- Closes the unused side of a drive block, where a shaft's free end turns at up to 2000 rpm. It keeps fingers and dust away.
- Datum: the shaft's axis, on the block's side face. The face runs from x −38.5 to 37.5 and from y −35 to 45.
- Opening to cover: a 35 mm bearing bore, 36 across its chamfer.
- The shaft's end washer turns 1.5 below the face.
- Available in the face: M6 threads, 13 deep, at (±28, −27) and (±28, 32), and a 4 mm dowel hole at (0, 32). All are empty on this side and should not collect dirt.
- Sensor leads pass about 6 outside the face.
- No load beyond a knock or a hand.
- 300 a year.

Nothing turning reaches past the block's face, so a flat plate is enough and needs no dish. I cut it by laser from 1.5 mm stainless 304.

At 70 × 73 it stays inside the edges of the face and covers the bore, the dowel hole and all four threads. Two screws at opposite corners, (−28, −27) and (28, 32), hold it; the other two threads are simply shut in beneath. The holes are 6.6 for M6, with 7 from each hole's centre to the nearest edges. A button head adds 3.3, so the whole stands 4.8 off the face and the leads still pass. The corners are rounded 3.

The model, in OpenSCAD:

```openscad
// Bearing cover.

$fn = 96;

CLEAR_M6 = 6.6;
BLANK_T = 1.5;  // guards the shaft's free end
BLANK_RIM = 7;
BLANK_SCREWS = [[-28, -27], [28, 32]];  // M6
CORNER_R = 3;
eps = 0.01;

module rectangle(low, high, radius) {
    translate(low + [radius, radius])
        offset(r = radius)
            square(high - low - 2 * [radius, radius]);
}

module drilled(d, depth) {
    translate([0, 0, -depth - eps])
        cylinder(d = d, h = depth + 2 * eps);
}

module bearing_cover() {
    rim = [BLANK_RIM, BLANK_RIM];
    difference() {
        linear_extrude(BLANK_T)
            rectangle(BLANK_SCREWS[0] - rim, BLANK_SCREWS[1] + rim, CORNER_R);
        for (screw = BLANK_SCREWS)
            translate([screw[0], screw[1], BLANK_T])
                drilled(CLEAR_M6, BLANK_T);
    }
}

bearing_cover();
```
